This is the hinge pin for the plastic track of a small robot: 132 in each, so 132,000 a year.

Measure from the track's outer edge, where the pin goes in. The link that holds it has a 1.2 mm bore from 0 to 4.6, 8.7 to 12.8, 19 to 23.5, 27.8 to 34 and 39.2 to 41 mm. In the gaps sit four lugs of the next link, bored 1.45 mm, which must swing freely on the pin. The track pulls with up to 17 N.

The pin may not creep out in use, yet a technician must be able to drive it out from the inner end with a punch. Outside the edge there are 4.5 mm to a fixed skirt. It ends 31 mm above the ground, so the track's lower run is open, and pins are driven out there. It lives in grit and damp, without oil.

Strength is not the question. The widest lug takes about 5 N of the 17 N over a span of some 6 mm, which bends a 1.2 mm pin with about 25 MPa. What counts is that it stays in, turns freely and costs very little.

So it is cold headed from 304 wire: one blow forms head and point, and a roll adds the knurl. Nothing is cut away, and stainless stands the damp.

The knurl is 1.3 mm across and only 4 mm long. It grips the first stretch of the holding link and ends before the first swinging lug, which therefore runs on smooth wire. A short grip also lets a punch drive the pin back out.

The head, 1.9 mm wide and 0.4 mm high, stops the pin at the right depth and stays well clear of the skirt. The shank reaches 41 mm, through the last bore. Its end tapers to 0.7 mm, to find its way through nine bores in a row.

The model, in CadQuery:

```python
"""Track pin."""

import cadquery as cq

RIB_L = 41
PIN_D, PIN_KNURL_D, PIN_KNURL_L, PIN_HEAD, PIN_POINT = 1.2, 1.3, 4, (1.9, 0.4), (0.7, 1.2)
PIN = [
    (PIN_HEAD[0] / 2, -PIN_HEAD[1]),
    (PIN_HEAD[0] / 2, 0),
    (PIN_KNURL_D / 2, 0),
    (PIN_KNURL_D / 2, PIN_KNURL_L),
    (PIN_D / 2, PIN_KNURL_L + 0.2),
    (PIN_D / 2, RIB_L - PIN_POINT[1]),
    (PIN_POINT[0] / 2, RIB_L),
]

result = (
    cq.Workplane("XZ")
    .polyline([(0, -PIN_HEAD[1]), *PIN, (0, RIB_L)])
    .close()
    .revolve(360, (0, 0, 0), (0, 1, 0))
)
```
